Between a robot's roof and its camera head, a cover must hide the 60 mm mast and the 132 × 84 mm hole that it rises through. The mast's axis and the underside of the head's neck are the datum. The neck's flange is 124 × 92 mm; four M6 screws on 106 × 52 mm draw it down towards the mast's 124 × 76 mm top plate, with the cover's top between, and cables pass through a 44 mm bore in the middle. The roof lies 154 mm below the datum, in a channel 178 mm wide that ends 117 mm behind the axis. Head and neck weigh about 7 kg and shake on kerbs, and the roof must carry none of that. It stands in sun and rain from −20 to +60 °C. 150 are needed a year.

The cover is a tapered cup with a flat top, so it is vacuum formed over a positive tool in ASA, routed, and painted to match the shell. The wall is 3 mm.

- It is about 220 × 165 mm at the foot, which covers the roof's hole and stays inside the channel, and 168 × 133 mm at the top, wider than the neck's flange all round.
- The lower walls lean by 3° and the upper ones by more, so it lifts off the tool. The top edge is rounded by 6 mm.
- It is 150 mm high and ends 4 mm above the roof. Touching, it would pass the head's shaking into the shell. A gap of 1 mm would close when warm: from 20 to 60 °C the cover grows down by 0.6 mm and the roof, on ASA walls 200 mm high, rises by 0.8, while the aluminium mast and chassis lift the cover by only 0.3. That takes 1.1 mm, before the mast sways at all. Of the 4 mm, 2.9 are then left for the sway.
- The four screw holes are 9.5 mm, for metal bushes as long as the wall is thick. The neck then bears on metal, and its screws stay tight when the plastic is warm.

The part in CadQuery (millimetres):

```python
"""Pedestal."""

import math
import cadquery as cq

CREASE_R = 6
PEDESTAL_Z = 322
BUSH_D = 9
MAST_BORE = 44
PEDESTAL_WALL, PEDESTAL_KNEE, NECK_Z = 3, 392, 476
PEDESTAL_DRAFT = 3
PEDESTAL_GAP = 4  # over the roof; 1.1 of it closes from 20 to 60 °C
PEDESTAL_FOOT = [(-112, 44, 26), (-8, 82, 120), (107, 74, 64)]
PEDESTAL_TOP = [(-80, 44, 26), (-3, 68, 120), (88, 60, 52)]
NECK_BOLTS = (106, 52)


def tan(angle):
    return math.tan(math.radians(angle))


def both_sides(half):
    """The corners of an outline that is symmetric about x, from those of its +y half."""
    return [(x, -y, r) for x, y, r in half] + half[::-1]


def outline(corners):
    """A sketch from its rounded corners."""
    points = [(x, y) for x, y, _ in corners]
    sketch = cq.Sketch().polygon(points + points[:1])
    for x, y, r in corners:
        sketch = sketch.reset().vertices(cq.selectors.NearestToPointSelector((x, y, 0))).fillet(r)
    return sketch.reset()


def inset(corners, by):
    """The corners of a convex, counter-clockwise outline, moved inward."""
    moved = []
    for before, corner, after in zip(corners[-1:] + corners[:-1], corners, corners[1:] + corners[:1]):
        a, b, c = (cq.Vector(p[0], p[1], 0) for p in (before, corner, after))
        u, v = (b - a).normalized(), (c - b).normalized()
        point = b + cq.Vector(0, 0, 1).cross(u + v) * (by / (1 + u.dot(v)))
        moved.append((point.x, point.y, corner[2] - by))
    return moved


def pedestal_body(inward=0):
    foot, knee = PEDESTAL_Z + PEDESTAL_GAP - NECK_Z, PEDESTAL_KNEE - NECK_Z
    flare = (knee - foot) / 2 * tan(PEDESTAL_DRAFT)
    levels = ((foot, PEDESTAL_FOOT, -flare), (knee, PEDESTAL_FOOT, flare), (0, PEDESTAL_TOP, 0))
    sections = [
        outline(inset(both_sides(half), inward + more)).moved(cq.Location(cq.Vector(0, 0, z)))
        for z, half, more in levels
    ]
    above = cq.Workplane("XY", origin=(0, 0, -inward)).rect(300, 300).extrude(10)
    return (
        cq.Workplane("XY")
        .placeSketch(*sections)
        .loft(ruled=True)
        .cut(above)
        .faces(">Z")
        .edges()
        .fillet(CREASE_R - inward)
    )


def make_pedestal():
    """Lies on the mast's top plate, under the neck, clear of the roof even when warm."""
    return (
        pedestal_body()
        .cut(pedestal_body(PEDESTAL_WALL))
        .rarray(*NECK_BOLTS, 2, 2)
        .hole(BUSH_D + 0.5, PEDESTAL_WALL)
        .pushPoints([(0, 0)])
        .hole(MAST_BORE, PEDESTAL_WALL)
    )


result = make_pedestal()
```
